A belt in a hollow robot arm needs a tensioner that a technician can set from above. The arm points toward -y from its shoulder axis; heights count from the case's floor.
- Roller (bought): flanges 22 mm across, inner race 4 x 7 mm; its underside stands at height 5.5.
- Roller axis: y -46, adjustable from x -5.5 to x -1.5, then locked.
- Floor threads: M3 at x -6.5, y -31 and -61.
- Belt strand: 37 N, turned by about 42° round the roller.
- Obstacles: a pillar of 3 mm radius at (8, -22); a shelf beyond y -67.5; the side wall at x -15.4 near y -65.
- Locking screws must be reachable with the roller in place.
- 300 a year.

The roller needs 4 mm of sideways travel and a firm seat, so a slotted plate does the job. The belt presses on it with 2 x 37 x sin 21° = 27 N, which two M3 screws hold by friction. Aluminium 6061-T6, milled from above and then faced underneath, is ample.

The plate is 14 x 38 x 4 mm. Its two slots are 3.4 mm wide and allow the 4 mm of travel, with 0.2 mm of play at each end. They lie 15 mm either side of the roller's axis, so even at the end of travel the screw heads stay about 1 mm outside the flanges, open to a key.

A 7 mm post rises 1.5 mm above the plate and touches only the inner race, so the flanges run clear. An M4 thread through it takes the roller's axle screw. The corners are rounded to 3 mm.

The part in CadQuery (millimetres):

```python
"""Idler slide. Pushed across the belt to tension it, then screwed tight; this turns the forearm that the belt drives, so its angle is then set again.

The origin lies on the roller's axis, at the case's floor; x and y run as in the arm.
"""

import cadquery as cq

ARM_Z = 196
ARM_DECK = 6
PULLEY_Z = 207.5
IDLER_TRAVEL, IDLER_SCREW = (-5.5, -1.5), (-6.5, 15)                      # from the one x to the other the belt's path changes by 2.9

IDLER_SLIDE_T, IDLER_POST, IDLER_RACE = 4, PULLEY_Z - ARM_Z - ARM_DECK, (4, 7, 7)

slide = (
    cq.Workplane("XY")
    .center(-2, 0)
    .rect(14, 2 * IDLER_SCREW[1] + 8)
    .extrude(IDLER_SLIDE_T)
    .edges("|Z")
    .fillet(3)
)
slots = (
    cq.Workplane("XY")
    .pushPoints([(IDLER_SCREW[0] - sum(IDLER_TRAVEL) / 2, s * IDLER_SCREW[1]) for s in (-1, 1)])
    .slot2D(IDLER_TRAVEL[1] - IDLER_TRAVEL[0] + 3.4, 3.4)
    .extrude(IDLER_SLIDE_T)
)
post = cq.Workplane("XY").circle(IDLER_RACE[1] / 2).extrude(IDLER_POST)
axle_screw = cq.Workplane("XY").circle(IDLER_RACE[0] / 2).extrude(IDLER_POST)

result = slide.cut(slots).union(post).cut(axle_screw)
```
